A cross wall stiffens the front of a machine's welded sheet base and carries the deck's front edge. Measure x from the middle, forward from the wall's rear face, z up from the floor it is welded to.
1. The deck's underside is at z 160. Its M4 screws lie 15 forward at x ±80, ±120, ±200, ±230, ±310. The deck ends 23 forward; the console's top begins there and needs support too.
2. Side skins: inside faces at x ±348.1, M4 screws 15 forward at z 54 and 123.
3. Welded to the rear face: a bar at z 104 to 112, x ±220, loaded with 300 N; a channel at x ±60, z 135 to 160; brace plates at x ±314.6, z 100 to 150.
4. A hand must reach plugs behind the wall at left, middle and right, below the bar. Rubber edge strip, 1 thick inside the opening, covers the cut edges that it passes.
5. Floor rims at both sides are 3 thick and rise to 22 above the floor.
6. 300 a year, indoors.

One sheet of 3 mm S235, laser cut and bent, does the work of a wall and three screw strips, and it welds directly to floor, bar and braces.

The top flange runs 35 mm forward, 12 mm past the deck's edge, so the seam between deck and console lies on steel. It holds all ten deck screws in tapped holes. The side flanges reach the skins at x ±348.1 and start at z 27, above the floor's rims. Below them the wall is narrower, ±340, to pass between those rims.

Three windows of 190 × 84 at x 0 and ±215 let a hand through. They span z 12 to 96, which keeps 8 mm of wall under the loaded bar and 25 mm webs between the windows. Their corners have a 10 mm radius, round which the edge strip bends; it leaves 188 × 82 clear for the hand. The load path from bar to floor runs down these webs and the outer ends.

The model, in build123d:

```python
"""Front bulkhead. Forward is -y, and the wall's rear face lies at y = -174.96; z = 0 is the top of the floor."""

import math
from functools import cache
from build123d import *

UP = (0, 0, 1)
RIGHT = (1, 0, 0)
BACK = (0, 1, 0)
SIDES = (-1, 1)


def grid(xs, ys):
    return [(x, y) for x in xs for y in ys]


def pair(half, middle=0):
    return middle - half, middle + half


def row(count, pitch):
    return [(k - (count - 1) / 2) * pitch for k in range(count)]


SKIN = 1.9
FRAME = 3.04
HALF = 350
BOTTOM = 20
DECK = 185
INNER = HALF - SKIN
FLOOR = BOTTOM + FRAME
SEAM = -198
RIM_H = 25
FRONT_WALL = -178
WINDOW_Z = 54
WINDOW_R = 10
HAND_WINDOW = (190, 84)
FRONT_WINDOWS = row(3, 215)
WALL_SCREW_Y, WALL_SCREW_Z = -190, (77, 146)
TABLE_X = 160
Y_MIDDLE = 50
STRIP_SCREWS = grid(pair(40), pair(240))
DECK_SCREWS = grid((-310, -230, -80, 80, 230, 310), (WALL_SCREW_Y,)) + grid((-267, 0, 267), (290,))


def on_z(z, points):
    return [(x, y, z) for x, y in points]


def on_x(x, points):
    return [(x, y, z) for y, z in points]


def shifted(points, du=0, dv=0):
    return [(u + du, v + dv) for u, v in points]


def facing(points, out):
    return [Plane(p, z_dir=out).location for p in points]


def drilled(points, out, d, depth):
    """Holes from the points on a face whose normal is out."""
    with Locations(*facing(points, out)):
        Cylinder(d / 2, depth, align=(Align.CENTER, Align.CENTER, Align.MAX), mode=Mode.SUBTRACT)


def plane_across(axis, at):
    return {"x": Plane.YZ.offset(at), "y": Plane.XZ.offset(-at), "z": Plane.XY.offset(at)}[axis]


def along(axis, sketch, span, mode=Mode.ADD):
    extrude(sketch, span[1] - span[0], dir={"x": RIGHT, "y": BACK, "z": UP}[axis], mode=mode)


def prism(axis, corners, span, mode=Mode.ADD):
    """An outline across the axis, extruded over span; a corner's third number is its radius."""
    with BuildSketch(plane_across(axis, span[0])) as outline:
        Polygon(*[c[:2] for c in corners], align=None)
        for r in sorted({c[2] for c in corners if c[2:]}):
            fillet([v for v in outline.vertices() if any(c[2:] == (r,) and math.dist(c[:2], (v.X, v.Y)) < 1e-6 for c in corners)], r)
    along(axis, outline.sketch, span, mode)


def pads(axis, middles, size, radius, span, mode=Mode.ADD, turn=0):
    """Rounded rectangles, or slots where the radius is half the width."""
    with BuildSketch(plane_across(axis, span[0])) as outline:
        with Locations(*middles):
            if 2 * radius < min(size):
                RectangleRounded(*size, radius, rotation=turn)
            else:
                SlotOverall(max(size), min(size), rotation=turn + 90 * (size[1] > size[0]))
    along(axis, outline.sketch, span, mode)


def windows(axis, middles, size, radius, span, turn=0):
    pads(axis, middles, size, radius, span, Mode.SUBTRACT, turn)


def folded(axis, path, t, span, radius=None):
    """Sheet of thickness t to the left of a path, bent at each corner to an inside radius of t."""
    points = [Vector(p) for p in path]
    lefts = [Vector(UP).cross((b - a).normalized()) for a, b in zip(points, points[1:])]
    near, far = [], []
    for p, before, after in zip(points, lefts[:1] + lefts, lefts + lefts[-1:]):
        q, turn, r = p + (before + after) * (t / (1 + before.dot(after))), before.cross(after).Z, radius or t
        near.append((p.X, p.Y) + ((r + t * (turn > 0),) if turn else ()))
        far.append((q.X, q.Y) + ((r + t * (turn < 0),) if turn else ()))
    prism(axis, near + far[::-1], span)


STRIP_HOLES = [p for s in SIDES for p in shifted(STRIP_SCREWS, s * TABLE_X, Y_MIDDLE)]


@cache
def make_front_bulkhead():
    top, back, edge = DECK - SKIN - FLOOR, FRONT_WALL + FRAME, INNER - 2 * FRAME - 2
    with BuildPart() as wall:
        folded("x", [(back, 0), (back, top), (SEAM - 12, top)], FRAME, pair(edge))
        folded("z", [(INNER, SEAM - 6), (INNER, back), (-INNER, back), (-INNER, SEAM - 6)], FRAME, (RIM_H + 2, top - 10))
        windows("y", grid(FRONT_WINDOWS, (WINDOW_Z,)), HAND_WINDOW, WINDOW_R, (FRONT_WALL, back))
        drilled(on_z(top, [p for p in DECK_SCREWS + STRIP_HOLES if p[1] < 0]), UP, 4, FRAME)
        for s in SIDES:
            drilled(on_x(s * INNER, grid((WALL_SCREW_Y,), [z - FLOOR for z in WALL_SCREW_Z])), (s, 0, 0), 4, FRAME)
    return wall.part


result = make_front_bulkhead()
```
